A servomotor and gearhead stand out 294 mm from the front of a casting robot's ladle arm, 100 mm square at the root and up to 90 mm beyond, and this piece is half of their guard: it covers the side toward the melt below and the side to the right. They sit on a plate 136 mm wide, which stands 6 mm out from the arm's flat face and slides up by as much as 10 mm to tension a chain. Measured from the motor's axis, M5 threads for the guard lie 51 mm to either side and 76 mm below, behind the 2 mm lid that forms this face and is held by the same screws. The other half covers the top and left with its left wall's inner face at 69 mm, and an end plate of 142 by 132 mm closes the box 310 mm out from the face; all three are joined for good. The motor must be able to shed its heat, drops of metal may fly up from below, and 200 are needed a year.

Two walls and a mounting foot can come from one sheet with two bends, which leaves only the joints to the other half and the end plate to weld. Aluminium 5052 bends and welds well, and 2 mm is enough for a guard that carries only itself.

The lower wall is left whole, because heat and splashes come from there. The side wall has 126 vents of 8 mm in staggered rows on a 15 mm pitch, about 6,300 mm² of opening.

The foot turns outward by 19 mm, away from the motor, so its two M5 screws can be reached with the box in place and their heads clear the wall. It stops 6 mm short of the side wall's outer face, which keeps it out of the corner bend. The lower wall ends 69 mm left of the axis and butts against the other half's wall, ready for a corner weld. The box is powder coated once it is welded.

The model, in build123d:

```python
"""Box floor. The origin is on the motor's axis, in the face that the foot lies on; x runs right, y up and z out from the arm."""

import math
from build123d import *

PIVOT_Z = -1110  # wrist centre to the ladle's pivot
CLEAR = {3: 3.4, 4: 4.5, 5: 5.5, 6: 6.6, 8: 9, 10: 11, 12: 13.5, 20: 22}
CHAIN_PITCH = 12.7
CHAIN_LINKS = 126
SPROCKET_TEETH = 18
CHAIN_CENTRES = (CHAIN_LINKS - SPROCKET_TEETH) * CHAIN_PITCH / 2
J7_Z = PIVOT_Z + CHAIN_CENTRES
BOX, BOX_T, BOX_FOOT = (142, 132, 312), 2, 19
BOX_SCREWS = [(x, J7_Z + s * (BOX[1] / 2 + 10)) for x in (-51, 51) for s in (1, -1)]
VENT, VENT_PITCH, VENTS = 8, 15, (18, 7)
X, Y, Z = Vector(1, 0, 0), Vector(0, 1, 0), Vector(0, 0, 1)


def facing(way, x=0, y=0, z=0):
    """The plane through a point that looks along way. Its x is the piece's x, or y where it looks along x."""
    return Plane((x, y, z), x_dir=Y if abs(way.X) > 0.5 else X, z_dir=way)


def level(z):
    return facing(Z, z=z)


def across(x):
    """Sketch in y and z; extrusions run toward +x."""
    return facing(X, x=x)


def corners(w, h, x=0, y=0):
    return [(x + sx * w / 2, y + sy * h / 2) for sx, sy in ((-1, -1), (1, -1), (1, 1), (-1, 1))]


def rect(w, h, r=0, x=0, y=0):
    return [(*p, r) for p in corners(w, h, x, y)]


def sketch(plane, points):
    """A face inside the corners (x, y) or (x, y, radius)."""
    points = [p for k, p in enumerate(points) if p[:2] != points[k - 1][:2]]
    if sum(a[0] * b[1] - a[1] * b[0] for a, b in zip(points, [*points[1:], points[0]])) < 0:
        points = points[::-1]
    spots, edges, turns = [Vector(p[0], p[1]) for p in points], [], []
    for k, here in enumerate(spots):
        r = points[k][2] if len(points[k]) > 2 else 0
        back, on = (spots[k - 1] - here).normalized(), (spots[(k + 1) % len(spots)] - here).normalized()
        half = math.radians(back.get_angle(on)) / 2
        turns.append((here + back * (r / math.tan(half)), here + (back + on).normalized() * (r / math.sin(half) - r), here + on * (r / math.tan(half))) if r else (here, None, here))
    for k, (start, middle, end) in enumerate(turns):
        if (start - turns[k - 1][2]).length > 1e-5:
            edges.append(Edge.make_line(turns[k - 1][2], start))
        if middle is not None:
            edges.append(Edge.make_three_point_arc(start, middle, end))
    face = Face(Wire(edges))
    return plane * (face if face.normal_at().Z > 0 else -face)


def disc(plane, d, x=0, y=0):
    return plane * Pos(x, y) * Face(Wire.make_circle(d / 2))


def rod(plane, d, z0, z1, x=0, y=0):
    return plane * Solid.make_cylinder(d / 2, abs(z1 - z0), Plane((x, y, min(z0, z1))))


TOP = Plane.XY
BOX_BEND = 2 * BOX_T  # outside radius
BOX_VENTS = [(-(VENTS[1] - 1) * VENT_PITCH / 2 + (row + 0.25 - column % 2 / 2) * VENT_PITCH, 28 + column * VENT_PITCH) for column in range(VENTS[0]) for row in range(VENTS[1])]  # y, z
INLET_D, INLET_SLOT, BOX_INLET = 20, 16, (30, 34)  # y, z; the keyhole for the motor's leads, which only the other half has


def box_vents(inlet):
    return [(y, z) for y, z in BOX_VENTS if not inlet or math.dist((y, z), BOX_INLET) > INLET_D + 2]


inlet = False

w, h, depth = BOX[0] / 2, BOX[1] / 2, BOX[2] - BOX_T
with BuildPart() as half:
    extrude(sketch(level(BOX_BEND), [(BOX_T - w, -h), (w, -h, BOX_BEND), (w, h), (w - BOX_T, h), (w - BOX_T, BOX_T - h, BOX_T), (BOX_T - w, BOX_T - h)]), depth - BOX_BEND)
    extrude(sketch(across(BOX_T - w), [(-h - BOX_FOOT, 0), (BOX_T - h, 0, BOX_BEND), (BOX_T - h, BOX_BEND), (-h, BOX_BEND), (-h, BOX_T, BOX_T), (-h - BOX_FOOT, BOX_T)]), 2 * w - BOX_T - 6)
    add([rod(TOP, CLEAR[5], 0, BOX_T, x, z - J7_Z) for x, z in BOX_SCREWS if z < J7_Z], mode=Mode.SUBTRACT)
    with BuildSketch(across(w - BOX_T)):
        with Locations(*box_vents(inlet)):
            Circle(VENT / 2)
    extrude(amount=BOX_T, mode=Mode.SUBTRACT)
    if inlet:
        side = across(w - BOX_T)
        extrude([disc(side, INLET_D, *BOX_INLET), sketch(side, rect(INLET_SLOT, BOX_INLET[1], 0, BOX_INLET[0], BOX_INLET[1] / 2))], BOX_T, mode=Mode.SUBTRACT)

result = half.part
```
